- Closes the pointed end of a window in a track frame's outer plate, and ties that plate to the plain inner plate behind it.
- Gap between the plates: 42 mm. Both are 3 mm weldable steel.
- Window edge to follow, in the plates' plane, from its first corner as datum: (0, 0), (59, -19), (15, -54) mm. The middle corner encloses 56 degrees.
- All window corners are rounded to 4 mm.
- The part lies outside the opening, behind the plate's metal.
- It passes up to 3.0 kN of shear between the plates.
- Exposed to mud and thrown stones.
- Annual need: 600, two per vehicle, one in each frame. The same part must fit left and right.

Two separate strips would meet in a 56 degree corner that a torch can hardly reach. One strip of 2 mm S355, bent once through 124 degrees, follows both edges and leaves no joint at the point.

The inside radius is 4 mm, the same as the window's corner, so the inner face runs flush with the cut edge all the way round. The strip is 42 mm wide and fills the gap. It has no holes or tabs, so turning it over makes it fit the other side.

Each end stops 8 mm before the next corner, clear of its radius. The legs measure 54 and 48 mm to the sharp corner. Even if the shorter leg's 40 mm straight part took all the shear, it would see 3,000 / (2 x 40) = 38 MPa.

CAD program (build123d, mm):

```python
"""Low web. The brief's datum, the first corner of the edge, lies at (125, 205) here; z = 0 is midway between the plates."""

from functools import cache
from build123d import *

FRAME_W = 48
FRAME_T = 3
WEB_T = 2
FRAME_GAP = FRAME_W - 2 * FRAME_T
LOW_WINDOW = [(72, 195), (125, 205), (184, 186), (140, 151), (150, 136), (112, 129), (38, 154)]
WINDOW_R = 4


def inset(points, distance):
    """A line of points moved to its left."""
    ways = [(Vector(b) - Vector(a)).normalized() for a, b in zip(points, points[1:])]
    lefts = [Vector(-w.Y, w.X) for w in ways]
    return [Vector(p) + (a + b) * (distance / (1 + a.dot(b))) for p, a, b in zip(points, [lefts[0], *lefts], [*lefts, lefts[-1]])]


def folded(points, thickness, radius):
    """The section of bent sheet: one face runs through the points, and the metal lies to their left."""
    near, far = [Vector(p) for p in points], inset(points, thickness)
    with BuildSketch() as section:
        Polygon(*[(p.X, p.Y) for p in near + far[::-1]], align=None)
        for k in range(1, len(near) - 1):
            to_left = (near[k] - near[k - 1]).cross(near[k + 1] - near[k]).Z > 0
            inner, outer = (far[k], near[k]) if to_left else (near[k], far[k])
            fillet(section.vertices().sort_by_distance(inner)[0], radius)
            fillet(section.vertices().sort_by_distance(outer)[0], radius + thickness)
    return section.sketch


def frame_web(points):
    """A strip between the plates along an edge; it stops short of the corners at its ends."""
    line = [Vector(p) for p in points]
    first, last = (a + (b - a).normalized() * 8 for a, b in (line[:2], line[:-3:-1]))
    with BuildPart() as web:
        extrude(folded([first, *line[1:-1], last], WEB_T, WINDOW_R), FRAME_GAP / 2, both=True)
    return web.part


@cache
def make_low_web():
    return frame_web(LOW_WINDOW[1:4])


result = make_low_web()
```
